In the tilt drive of a camera head, this bracket holds a 16 mm motor in line with a worm. The worm's housing has a flat face with an 11 mm bearing seat on the axis, whose bonded outer ring lies 1.5 mm below the face, and two M2 threads 9.2 mm under the axis and 4 mm to each side; the motor's front must stand 4 mm behind that face and has a 6 mm pilot 1.4 mm long, with two M1.6 threads on a 13 mm circle. Between them turns an 8.6 mm collar that reaches 2 mm behind the face, with a set screw that a key must reach from above; the room is 17 mm wide and ends 12.4 mm below the axis, with lower corners of 6 mm radius, and the way in is round above the axis, 8.7 mm in radius; the motor's torque stays under 10 mN m, and 30 a year are wanted.

Alignment is the whole task, since the load is tiny. A short nose of 10.97 mm fits the bearing's own 11 mm seat and stops 0.1 mm short of the outer ring. On the same axis a reamed 6 mm hole takes the motor's pilot. Nose, pilot and holes are milled in one set-up from 6061, so no error adds up between them.

The plate is 4 mm thick, as the motor's position asks. A 9.4 mm bore leaves the collar 0.4 mm all round, and a 1.7 mm web remains behind it to carry the motor. A 3.4 mm slot across the plate sinks the M1.6 heads below the face, and another, upward from the bore, lets the key in.

The body is 16.4 mm wide and its foot reaches 12 mm down to the M2 screws, whose heads just clear the motor. The lower corners have a 6 mm radius.

CAD program (CadQuery, mm):

```python
"""Motor mount. Carries the tilt motor; its nose pilots in the thrust bearing's seat, just behind the bonded outer ring.
Built along z from the motor's front toward the worm, with y up; the housing's face is at z = 4. The stations below count from the worm wheel's axis, 14 mm in front of that face."""

import cadquery as cq

SLIP = 0.03
CLEAR = {1.6: 1.8, 2: 2.2, 2.5: 2.7, 3: 3.4, 4: 4.5}
THRUST_BEARING, THRUST_BEARING_X = (5, 11, 5), -12.5  # 685
MOUNT_FACE, MOUNT_BACK, MOUNT_FLOOR = -14, -18, -16.3
MOUNT_W, MOUNT_FOOT, MOUNT_R, MOUNT_BORE, MOUNT_SLOT, MOUNT_SCREWS = 16.4, -12, 6, 9.4, 3.4, [(-4, -9.2), (4, -9.2)]
TILT_MOTOR_PCD = 13
TILT_MOTOR_PILOT = 6


def mount_outline():
    """The mount's outline about the worm's axis, y up."""
    return (
        cq.Workplane("XY")
        .moveTo(-MOUNT_W / 2, 0)
        .lineTo(-MOUNT_W / 2, MOUNT_FOOT + MOUNT_R)
        .tangentArcPoint((MOUNT_R, -MOUNT_R))
        .lineTo(MOUNT_W / 2 - MOUNT_R, MOUNT_FOOT)
        .tangentArcPoint((MOUNT_R, MOUNT_R))
        .lineTo(MOUNT_W / 2, 0)
        .threePointArc((0, MOUNT_W / 2), (-MOUNT_W / 2, 0))
        .close()
    )


MOUNT_T, MOUNT_WEB, MOUNT_H = MOUNT_FACE - MOUNT_BACK, MOUNT_FLOOR - MOUNT_BACK, THRUST_BEARING_X - 0.1 - MOUNT_BACK

floor = cq.Workplane("XY", origin=(0, 0, MOUNT_WEB))

mount = (
    mount_outline()
    .extrude(MOUNT_T)
    .union(cq.Workplane("XY").circle((THRUST_BEARING[1] - SLIP) / 2).extrude(MOUNT_H))
    .cut(floor.circle(MOUNT_BORE / 2).extrude(MOUNT_H))
    .cut(floor.rect(2 * MOUNT_W, MOUNT_SLOT).extrude(MOUNT_H))  # for the motor's screws
    .cut(floor.center(0, MOUNT_W / 2).rect(MOUNT_SLOT, MOUNT_W).extrude(MOUNT_H))  # for the key to the collar
)

holes = (
    cq.Workplane("XY", origin=(0, 0, -1))
    .pushPoints(MOUNT_SCREWS)
    .circle(CLEAR[2] / 2)
    .pushPoints([(side * TILT_MOTOR_PCD / 2, 0) for side in (-1, 1)])
    .circle(CLEAR[1.6] / 2)
    .pushPoints([(0, 0)])
    .circle(TILT_MOTOR_PILOT / 2)
    .extrude(MOUNT_H + 2)
)

result = mount.cut(holes)
```
